Lower skin for the right wing of a survey drone, 120 a year. Dimensions run outboard (x) and aft (y) from the leading edge at the root.

Wing length 1,357 mm; chord 325 mm at the root, 215 mm at x 1,230, then a tip that rises 36 mm. The underside is flat behind a quarter of the chord. A bonded carbon lining, ribs and foam back it as far as the tip rib, which ends at x 1,222; the tip beyond is hollow.

These reach through it:
- two motor controllers, 56 x 56 mm together, at (188, 184), on a cooling plate 78 mm square that lies against the underside, with a seal frame 65.6 mm square and four 2.2 mm screws at ±34.5 mm both ways;
- four M3 screws of a rotor boom, at x 347 and 385, y 111 and 208;
- motor leads with 12 mm plugs, at x 366, y 120 to 204;
- a servo's cover, 56 x 48 mm, from (891, 102).

The aileron lies at x 722 to 1,219, behind a line from y 209 to 190, hinged by tape on this skin. Wet grass, sun; 850 Pa in a pull-up.

Most of this skin is flat, which suits what hangs from it: cooler, servo cover and the boom's screws all seat on a plane. Only nose and tip are curved, and both draw upward out of a mould. I vacuum-form it from ASA, 0.5 mm thick, since the lining and foam behind it carry the load as far as the tip rib. The last 135 mm has only itself. Held along its leading and trailing edges, at most 216 mm apart, it bows in by about 4 mm at 850 Pa, with some 2 MPa in it; ASA yields at about 40 MPa, so the tip gives but doesn't tear.

All openings are routed afterwards in one clamping, so they stay true to each other:

- The controllers' window is 66 mm square with 6 mm corners. It houses the seal frame with 0.2 mm all round.
- The slot for the leads is 14 x 84 mm, which leaves 1 mm each side of a 12 mm plug.
- The servo's window is 56.8 x 48.8 mm, so its cover lies in it with a 0.4 mm gap.
- Screw holes are 2.5 mm for the cooler and 3.4 mm for the boom. The screws pass freely and pull on the structure inside, not on the skin.

The aileron's notch ends 0.5 mm ahead of the hinge line. The tape bridges that gap.

The model, in FreeCAD:

```python
"""Right wing bottom. Drawn as the left wing's, with x outboard, and mirrored at the end, so that outboard runs along -x in the result; z is up from the flat underside."""

import math
import FreeCAD as App
import Part
from FreeCAD import Vector

SKIN = 0.7
FACE = 0.5
CORNER = 2  # inside corners of the aileron's notch
SIDES = (1, -1)  # left, right
WING_LEN, WING_BEND, WING_RISE, ROOT_CHORD, WING_SWEEP, WING_TAPER = 1357, 1230, 36, 325, 0.015, 0.089
WING_TIP = (165, 50)  # set-back of leading and trailing edge at the very tip
NOSE_SLOPE = 1.2  # the nose leaves the parting at 50 degrees
UNDERSIDE, NOSE_SHARE = 0.036, 0.25  # the section is flat behind a quarter of its chord
AILERON = ((722, 62), (1219, 44))  # x and chord at both ends
COOLER_AT = (188, 184)
COOLER_WINDOW = 60
COOLER_PITCH = 69
COOLER_SEAL = 3
HINGE_GAP = 0.5
AILERON_SERVO = (902, 135)
SERVO_COVER = (-11, 45, -33, 15)
BOOM_AT = (366, -13)
SADDLE_SCREW_X = 19
SADDLE_SCREW_YS = (111, 208)
WIRE_SLOT = (120, 204)
SHARES = [(k / 20) ** 2 for k in range(21)]  # of the chord, close at the nose
SKIN_SHARES = [0.1 * k / 20 + 0.9 * u for k, u in enumerate(SHARES)]


def prism(points, z0, z1, r):
    """A polygon with corners of radius r, extruded from z0 to z1."""
    corner_points = [Vector(x, y, z0) for x, y in points]
    outline = Part.makePolygon(corner_points + corner_points[:1])
    solid = Part.Face(outline).extrude(Vector(0, 0, z1 - z0))
    return solid.makeFillet(r, [e for e in solid.Edges if e.BoundBox.ZLength > 1])


def pad(x0, x1, y0, y1, z0, z1, r):
    """A rectangle with corners of radius r, extruded from z0 to z1."""
    return prism([(x0, y0), (x1, y0), (x1, y1), (x0, y1)], z0, z1, r)


def rounds(places, d, z0, z1):
    """Bosses or holes of one diameter, from z0 to z1."""
    return [Part.makeCylinder(d / 2, z1 - z0, Vector(x, y, z0)) for x, y in places]


def spline(points):
    curve = Part.BSplineCurve()
    curve.interpolate(Points=points, Parameters=[float(k) for k in range(len(points))])
    return curve.toShape()


def outline_of(*runs):
    """A closed wire: each run of points is a spline, each single point a corner, and lines join them."""
    edges = []
    for run, after in zip(runs, runs[1:] + runs[:1]):
        edges += [spline(run)] if len(run) > 1 else []
        edges.append(Part.LineSegment(run[-1], after[0]).toShape())
    return Part.Wire(edges)


def even(a, b, count, crowd=0):
    """From a to b in steps, which may crowd toward b."""
    return [a + (b - a) * (k / count) * (1 + crowd * (1 - k / count)) for k in range(count + 1)]


def corners(x, y, about=(0, 0)):
    return [(about[0] + a * x, about[1] + b * y) for b in (-1, 1) for a in SIDES]


def nose_fill(u):
    return math.sqrt(1 - max(1 - u / NOSE_SHARE, 0) ** 4)


def plan(x):
    """At x along a wing: leading edge, chord, rise of the tip, share of the thickness, and the straight trailing edge."""
    front, back = WING_SWEEP * x, ROOT_CHORD + (WING_SWEEP - WING_TAPER) * x
    t = max((x - WING_BEND) / (WING_LEN - WING_BEND), 0)
    nose, heel = WING_TIP[0] * t ** 5, WING_TIP[1] * t ** 3.5
    return front + nose, back + heel - front - nose, WING_RISE * t ** 2.5, 1 - 0.9 * t ** 3, back


def parting(x, y):
    """The height at which the upper and lower skins meet."""
    _, _, rise, _, back = plan(x)
    return FACE + rise + UNDERSIDE * (back - y)


def hollow(x, y):
    """The inside of the lower skin."""
    front, chord, _, thick, _ = plan(x)
    u = (y - front) / chord
    height = NOSE_SLOPE * u / math.hypot(1, plan(x + 0.5)[0] - plan(x - 0.5)[0])
    if u > 1e-6:
        below = UNDERSIDE * (1 - u) * nose_fill(u)
        height = below / (1 + (below / height) ** 4) ** 0.25
    return parting(x, y) - chord * thick * height


def top_at(x, y, inset=0.0):
    """The height of the outside, or of what lies a depth under it."""
    slopes = [(hollow(x + a, y + b) - hollow(x - a, y - b)) * 5 for a, b in ((0.1, 0), (0, 0.1))]
    return hollow(x, y) - (FACE - inset) * math.hypot(1, *slopes)


def skin_points(x, inset, shares):
    """Points on a surface, from nose to trailing edge."""
    front, chord = plan(x)[:2]
    return [Vector(x, front + chord * u, top_at(x, front + chord * u, inset)) for u in shares]


def stations():
    """Runs of sections that are lofted in one go: a straight panel, and a curved tip at steps that crowd toward its end."""
    return [[0, WING_BEND], even(WING_BEND, WING_LEN, 18, 0.7)]


def lofted(section, runs):
    """One solid through several runs of sections that meet end to end."""
    faces = [Part.Face(section(runs[0][0])), Part.Face(section(runs[-1][-1]))]
    for run in runs:
        faces += Part.makeLoft([section(x) for x in run], False, len(run) == 2, False, 8).Faces
    skin = Part.makeCompound(faces)
    skin.sewShape()
    return Part.makeSolid(skin.Shells[0])


def skin_body():
    """The lower skin with its upturned tip, before it is trimmed."""
    def section(x):
        shares = [[NOSE_SHARE * u for u in SKIN_SHARES[::2]], [1]]
        outer, inner = ([skin_points(x, inset, run) for run in shares] for inset in (0, FACE))
        return outline_of(*outer, *(run[::-1] for run in inner[::-1]))
    return lofted(section, stations())


SADDLE_SCREWS = [(side * SADDLE_SCREW_X, y) for y in SADDLE_SCREW_YS for side in SIDES]


def hinge_y(x):
    """The aileron's hinge line."""
    (x0, c0), (x1, c1) = AILERON
    return plan(x)[4] - c0 - (c1 - c0) * (x - x0) / (x1 - x0)


def servo_window():
    x, y = AILERON_SERVO
    x0, x1, y0, y1 = SERVO_COVER
    return pad(x + x0 - 0.4, x + x1 + 0.4, y + y0 - 0.4, y + y1 + 0.4, SKIN - 4, SKIN + 2, 3)


def aileron_notch():
    (x0, _), (x1, _) = AILERON
    return prism([(x0, hinge_y(x0) - HINGE_GAP), (x1, hinge_y(x1) - HINGE_GAP), (x1, ROOT_CHORD), (x0, ROOT_CHORD)], -5, 50, CORNER)


def wing_openings():
    """What is cut out of the lower skin."""
    openings = [aileron_notch(), servo_window()]
    (x, y), half = COOLER_AT, COOLER_WINDOW / 2 + COOLER_SEAL
    openings.append(pad(x - half, x + half, y - half, y + half, -2, 4, 6))
    openings += rounds(corners(COOLER_PITCH / 2, COOLER_PITCH / 2, COOLER_AT), 2.5, -2, 4)
    openings.append(pad(BOOM_AT[0] - 7, BOOM_AT[0] + 7, *WIRE_SLOT, -2, 4, 6))  # motor leads
    openings += rounds([(BOOM_AT[0] + x, y) for x, y in SADDLE_SCREWS], 3.4, -2, 4)
    return openings


def make_wing_bottom():
    return skin_body().cut(wing_openings())


part = make_wing_bottom()

result = part.mirror(Vector(0, 0, 0), Vector(1, 0, 0))
Part.show(result)
```
